- Closes a duck decoy's belly and joins duck to stake. 20,000 a year; sun and rain.
- Datum: rear screw, x forward, z out of the face.
- Shell: recess 143 x 81, floor at z -5.8, under a 1.4 mm gasket, with an opening x 5.5 to 113, y ±26 (±31.5 from x 71 to 95; behind x 25 it narrows to ±21.5); M3 nuts (0,0), (63,±31), heads 0.8 high.
- Motor bracket under the 2.8 mm shell: M3 (118,±17.5), (128,±12); 3.2 mm locating holes (120.5,±11); screw at (124,0) stays reachable.
- Stake: tube 16.6 square inside, at x 45.5, 62° to the face, leaning back.
- Battery: 54.8 x 46.8 at its top, tapering 0.6° a side to 53 x 45 at its bottom, z -87; centred x 83. Side clips 17.5 wide hook under edges at y ±29.5, z -4.4; fingers reach them. Terminals (90,±8); a rib under it at x 95 marks its right way round.
- Two contact leaves, 10 wide, screwed at (59.2,±8), and a circuit board, (83±23,±18), beneath.
- Rocker 13 x 19.2 at (14,7); button 8 mm at (24,-13.5).
- Stake moment 1.65 N m.

So many interfaces in one place call for one moulding; ASA stands the sun. Plate, rim and chamber walls are 1.8 to 2.2 mm thick.

The post is 16 mm square and 44 mm long: three 3 mm flanges on a web, with a mitred end that finds the tube. Fore and aft, 1,650 N mm over about 550 mm³ is 3 MPa; sideways, over about 385 mm³, it is 4.3 MPa. The plate at its root is weaker, so two 2.1 mm gussets run down to the chamber wall.

The front screws pass through 9 mm feet that press on the shell over the bracket, and two tapered pegs find the bracket first. A notch leaves the screw at (124,0) free.

Beside the clips the rim is solid and dished 3.2 mm for fingertips. The chamber tapers 0.6° a side. On its floor, ribs stop the battery 0.5 mm past home, and a peg at x 71 meets the battery's rib if it is reversed. Contacts and board screw on from below.

The part in build123d (millimetres):

```python
"""Belly panel."""

import math
from build123d import *

DRAFT, FLOOR_R = 0.6, 0.6  # on deep moulded walls, and where they meet their floor
SHUT_OFF = 3.5  # the lean of an edge along which one half of a mould shuts on the other
LEAN, SHUT_LEAN, DRILL_POINT = (math.tan(math.radians(angle)) for angle in (DRAFT, SHUT_OFF, 31))
M3_CLEAR = 3.4
STANDS, HANGS = (Align.CENTER, Align.CENTER, Align.MIN), (Align.CENTER, Align.CENTER, Align.MAX)
WALL = 2.8  # blown wall, kept even by the parison's wall programme
PANEL_HALF = [(-6, 21.5), (62, 36.5), (77, 38.5), (90, 37.5), (133, 19)]
PANEL_NOTCH_U, PANEL_NOTCH_HALF, PANEL_R = 117.5, 7.5, 2
PANEL_T, PANEL_RIM, PANEL_WALL, PANEL_ROOT_R = 2.2, 4.4, 1.8, 1  # plate, depth of the rim, rim and chamber walls, and the radius at their roots
NUT_SCREWS = [(0, 0), (63, -31), (63, 31)]  # into rivet nuts
BRACKET_SCREWS = [(118, -17.5), (118, 17.5), (128, -12), (128, 12)]  # into the motor bracket; they clamp the shell between the panel's feet and its steel
SCREW_WELL_D, SCREW_WELL_DEEP, SCREW_BOSS_D, RIVET_NUT_D = 6.2, 2.4, 9, 7
PANEL_PEGS, PANEL_PEG, PANEL_PEG_TIP = [(120.5, -11), (120.5, 11)], (3, 9.5), (1.4, 4)  # they draw the bracket square; diameter and length of shank and tip
POST, POST_ANGLE, POST_LONG, POST_U = 16, 62, 44, 45.5  # 16 square, for a stake of 19 x 19 x 1.2 steel tube
POST_MITRE, POST_MITRE_AT = 45, 38
POST_RIB = 3
GUSSET_Y, GUSSET_T, GUSSET_U, GUSSET_TOE, GUSSET_DEEP = 7, 2.1, 28, 53, 55  # under the post; they run out down the chamber's wall
SWITCH_AT, SWITCH_CUT = (14, 7), (13, 19.2)  # the standard cut-out of a 21 x 15 rocker
BUTTON_AT, BUTTON_HOLE = (24, -13.5), 8
VENT_AT, VENT_D = (-2, -11.5), 1.6
CHAMBER_U, CHAMBER = 83, (55.6, 47.8, 4)  # middle; length, width and corner radius at the mouth
CATCH_Y, CLIP_SLOT, CLIP_SLOT_DEEP = 29.5, 19, 20  # the battery's clips hook under this edge
GATE_RELIEF = (1.2, 6, 2)  # a nick in the chamber's front edge, clear of the gate mark on the battery's cover: across the edge, along it and deep
SCOOP, SCOOP_FLOOR, SCOOP_DEEP = (26, 71.6, 7), (23, 66, 4), 3.2  # dishes for the fingers beside the clips: length, width over both and corner radius
GASKET_SQUEEZED = 1.4
LEDGE_W = -PANEL_RIM - GASKET_SQUEEZED  # floor of the body's recess
COVER_TOP = 0.5
COVER_T = 2
CASE_WALL = 1.3
CELL_L = 70
HOLDER_FOOT = 4.5
COVER_BOSS = 2.2
PACK_BOARD_T = 1.2
CASE_TOP = COVER_TOP - COVER_T
CELL_TOP = CASE_TOP - COVER_BOSS - HOLDER_FOOT
PACK_BOARD_W = CELL_TOP - CELL_L - HOLDER_FOOT - PACK_BOARD_T  # its underside
CASE_FLOOR = PACK_BOARD_W - 1.8
CASE_BOTTOM = CASE_FLOOR - CASE_WALL
TERMINALS = [(7, 8), (7, -8)]
CHAMBER_FLOOR = CASE_BOTTOM - 3.8
CHAMBER_BOTTOM = CHAMBER_FLOOR - PANEL_WALL
FLOOR_RIB_Y, FLOOR_RIB_L, FLOOR_RIB_T = 16, 40, 1.2
OVER_TRAVEL = 0.5  # the pack is pushed so far past its catches before it meets the ribs
KEY_X = 12
KEY_D = 3
BOARD_BOSS_D, BOARD_BOSS_L, BOARD_PILOT = 5.8, 8, 2.3
BOARD_SCREWS = [(x, y) for x in (-23, 23) for y in (-18, 18)]
CONTACT_T = 0.4
CONTACT_WIDE = 10
CONTACT_NECK_X = -27.8
CONTACT_SCREW_X = -23.8
CONTACT_ROOT_X = -20
CONTACT_SEAT, CONTACT_BOSS, CONTACT_GUIDE, CONTACT_PLAY, CONTACT_WINDOW_X = 1.8, 3, 1.2, 0.2, 11.5  # the leaves are screwed on under the floor and reach up through it
BRIDGE_W = LEDGE_W - WALL  # the bridge lies on the inside of the recess's floor, so that shell and panel carry the drive together
RIVET_NUT_HEAD = 0.8


def mirrored(half):
    """A closed outline from its half on the far side."""
    return [*((x, -y) for x, y in half), *reversed(half)]


def panel_outline():
    with BuildSketch() as outline:
        Polygon(*mirrored(PANEL_HALF), align=None)
        with Locations((PANEL_NOTCH_U, 0)):
            Rectangle(40, 2 * PANEL_NOTCH_HALF, align=(Align.MIN, Align.CENTER), mode=Mode.SUBTRACT)
        fillet(outline.vertices(), PANEL_R)
    return outline.sketch


def tapered(size, top, bottom, grow=0, floor_r=0):
    """A block with round corners that narrows downward by the draft; size holds at the top."""
    long, wide, r = size
    with BuildPart() as block:
        with BuildSketch(Plane.XY.offset(top)):
            RectangleRounded(long + 2 * grow, wide + 2 * grow, r + grow)
        extrude(amount=bottom - top, taper=DRAFT)
        if floor_r:
            fillet(block.faces().sort_by(Axis.Z)[0].edges(), floor_r)
    return block.part


def clip_slots():
    """The room for both clips: through the plate, and on as windows with leaning edges in the chamber's walls."""
    with BuildPart() as slots:
        for w, inset in ((0, 0), (-PANEL_RIM, PANEL_RIM * LEAN), (-CLIP_SLOT_DEEP, PANEL_RIM * LEAN + (CLIP_SLOT_DEEP - PANEL_RIM) * SHUT_LEAN)):
            with BuildSketch(Plane.XY.offset(w)):
                RectangleRounded(CLIP_SLOT - 2 * inset, 2 * (CATCH_Y - inset), 1)
        loft(ruled=True)
    return slots.part


def stake_post():
    """Three flanges on a web, so that no wall is thick; the mitred end finds the stake."""
    side, half, slope = Plane(Pos(POST_U, 0, 0) * Rot(0, POST_ANGLE - 90, 0) * Rot(90, 0, 0)), POST / 2, math.tan(math.radians(POST_MITRE))
    with BuildPart() as post:
        with BuildSketch(side):
            Polygon((-half, -POST), (half, -POST), (half, POST_LONG), ((POST_LONG - POST_MITRE_AT) / slope, POST_LONG), (-half, POST_MITRE_AT - half * slope), align=None)
        extrude(amount=half, both=True, taper=DRAFT)
        for way in (-1, 1):
            with BuildSketch(side.offset(way * half)):
                with GridLocations((POST - POST_RIB) / 2, 0, 2, 1):
                    Rectangle((POST - 3 * POST_RIB) / 2, 3 * POST_LONG)
            grooves = extrude(amount=-way * (half - POST_RIB / 2), taper=DRAFT, mode=Mode.PRIVATE)
            floors = [edge for edge in grooves.edges() if abs(edge.center().Y) < POST_RIB and edge.length > POST_LONG]
            add([groove.fillet(PANEL_ROOT_R, [edge for edge in floors if edge in groove.edges()]) for groove in grooves.solids()], mode=Mode.SUBTRACT)
        split(bisect_by=Plane.XY.offset(-PANEL_T / 2))
    return post.part


def chamber_block():
    """The battery chamber's outside and the two gussets under the post, with round roots."""
    chamber = Pos(CHAMBER_U, 0, 0) * tapered(CHAMBER, -PANEL_T, CHAMBER_BOTTOM, PANEL_WALL)
    with BuildPart() as block:
        add(chamber)
        for y in (-GUSSET_Y, GUSSET_Y):
            with BuildSketch(Plane.XY.offset(-PANEL_T)):
                with Locations((GUSSET_U, y)):
                    RectangleRounded(CHAMBER_U - GUSSET_U, GUSSET_T, GUSSET_T / 3, align=(Align.MIN, Align.CENTER))
            gusset = extrude(amount=-GUSSET_DEEP, taper=DRAFT, mode=Mode.PRIVATE)
            add(split(gusset, Plane((GUSSET_U, 0, -PANEL_T - 2 * PANEL_ROOT_R), z_dir=(GUSSET_DEEP, 0, GUSSET_TOE - GUSSET_U)), mode=Mode.PRIVATE))
        fillet([edge for edge in block.edges() if abs(abs(edge.center().Y) - GUSSET_Y) < GUSSET_T and abs(edge.length - GUSSET_DEEP) < 0.1], PANEL_ROOT_R + 0.2)
        with Locations((CHAMBER_U, 0, -PANEL_T)):
            Box(2 * CHAMBER_U, 2 * CHAMBER[1], PANEL_T, align=STANDS)
        fillet(block.faces().filter_by(Plane.XY).sort_by(Axis.Z)[-2].inner_wires()[0].edges(), PANEL_ROOT_R)
        split(bisect_by=Plane.XY.offset(-PANEL_T), keep=Keep.BOTTOM)
    return block.part


outline, post, middle = panel_outline(), stake_post(), Pos(CHAMBER_U, 0, 0)
chamber, room, slots = chamber_block(), tapered(CHAMBER, 0, CHAMBER_FLOOR, floor_r=FLOOR_R), clip_slots()
with BuildPart() as panel:
    with BuildSketch(Plane.XY.offset(-PANEL_RIM)):
        add(outline)
    extrude(amount=PANEL_RIM, taper=1)
    with BuildSketch(Plane.XY.offset(-PANEL_RIM)):
        add(outline)
        offset(amount=-PANEL_WALL, kind=Kind.INTERSECTION)
        with Locations((CHAMBER_U, 0)):  # full depth under the scoops
            Rectangle(SCOOP[0] + 2 * PANEL_WALL, 100, mode=Mode.SUBTRACT)
        with Locations(*NUT_SCREWS, *BRACKET_SCREWS):
            Circle(SCREW_BOSS_D / 2, mode=Mode.SUBTRACT)
    extrude(amount=PANEL_RIM - PANEL_T, mode=Mode.SUBTRACT)
    add([post, chamber])
    add([middle * room, middle * slots], mode=Mode.SUBTRACT)
    with Locations((CHAMBER_U + CHAMBER[0] / 2, 0, 0)):
        Box(*GATE_RELIEF, align=HANGS, mode=Mode.SUBTRACT)
    for size, w in ((SCOOP, 0), (SCOOP_FLOOR, -SCOOP_DEEP)):
        with BuildSketch(Plane(middle).offset(w)):
            RectangleRounded(*size)
    loft(ruled=True, mode=Mode.SUBTRACT)
    # screw wells, with feet that stop on the rivet nuts and on the shell over the motor bracket; pegs that find the bracket first
    with Locations(*((u, y, -PANEL_RIM) for u, y in NUT_SCREWS)):
        Cylinder(RIVET_NUT_D / 2, -PANEL_RIM - LEDGE_W - RIVET_NUT_HEAD, align=HANGS)
    with BuildSketch(Plane.XY.offset(-PANEL_RIM)):
        with Locations(*BRACKET_SCREWS):
            Circle(SCREW_BOSS_D / 2)
        add(offset(outline, -PANEL_WALL, kind=Kind.INTERSECTION, mode=Mode.PRIVATE), mode=Mode.INTERSECT)  # clear of the gasket
    extrude(amount=LEDGE_W + PANEL_RIM)
    (d, shank), (tip_d, tip) = PANEL_PEG, PANEL_PEG_TIP
    with Locations(*((u, y, -PANEL_T - shank) for u, y in PANEL_PEGS)):
        Cone(d / 2, d / 2 + shank * LEAN, shank, align=STANDS)
        Cone(tip_d / 2, d / 2, tip, align=HANGS)
    with Locations(*NUT_SCREWS, *BRACKET_SCREWS):
        CounterBoreHole(M3_CLEAR / 2, SCREW_WELL_D / 2, SCREW_WELL_DEEP, -BRIDGE_W)
    with BuildSketch():
        with Locations(SWITCH_AT):
            Rectangle(*SWITCH_CUT)
        with Locations(BUTTON_AT):
            Circle(BUTTON_HOLE / 2)
        with Locations(VENT_AT):
            Circle(VENT_D / 2)
    extrude(amount=-PANEL_T, mode=Mode.SUBTRACT)
    # chamber floor: ribs and a peg for the battery, seats and windows for the contacts, bosses for the board
    with BuildSketch(Plane(middle).offset(CHAMBER_FLOOR)):
        with GridLocations(0, 2 * FLOOR_RIB_Y, 1, 2):
            Rectangle(FLOOR_RIB_L, FLOOR_RIB_T)
    extrude(amount=CASE_BOTTOM - OVER_TRAVEL - CHAMBER_FLOOR, taper=2)
    with Locations(middle * Pos(-KEY_X, 0, CHAMBER_FLOOR)):
        Cone(KEY_D / 2, KEY_D / 2 - 0.2, CASE_BOTTOM - OVER_TRAVEL - CHAMBER_FLOOR, align=STANDS)
    wide = CONTACT_WIDE + CONTACT_PLAY
    with Locations(*((CHAMBER_U, y, CHAMBER_FLOOR) for _, y in TERMINALS)):
        with Locations((CONTACT_SCREW_X, 0, 0)):
            Cone(BOARD_BOSS_D / 2 + 0.5, BOARD_BOSS_D / 2 + 0.4, CONTACT_BOSS, align=STANDS)
        with Locations(((CONTACT_NECK_X + CONTACT_ROOT_X) / 2, 0, -PANEL_WALL)):
            Box(CONTACT_ROOT_X - CONTACT_NECK_X, wide + 2 * CONTACT_GUIDE, CONTACT_SEAT + 2 * CONTACT_T, align=HANGS)
            with Locations((0, 0, -CONTACT_SEAT)):
                Box(CONTACT_ROOT_X - CONTACT_NECK_X, wide, 2 * CONTACT_T, align=HANGS, mode=Mode.SUBTRACT)
        with Locations((CONTACT_SCREW_X, 0, CONTACT_BOSS)):
            Hole(BOARD_PILOT / 2, CONTACT_BOSS + PANEL_WALL + CONTACT_SEAT)
        with Locations(((CONTACT_ROOT_X + CONTACT_WINDOW_X) / 2, 0, 0)):
            Box(CONTACT_WINDOW_X - CONTACT_ROOT_X, CONTACT_WIDE + 1, PANEL_WALL, align=HANGS, mode=Mode.SUBTRACT)
    with Locations(*((CHAMBER_U + x, y, CHAMBER_BOTTOM - BOARD_BOSS_L) for x, y in BOARD_SCREWS)):
        Cone(BOARD_BOSS_D / 2, BOARD_BOSS_D / 2 + 0.15, BOARD_BOSS_L, align=STANDS)
        Cylinder(BOARD_PILOT / 2, BOARD_BOSS_L + 0.6, align=STANDS, mode=Mode.SUBTRACT)

result = panel.part
```
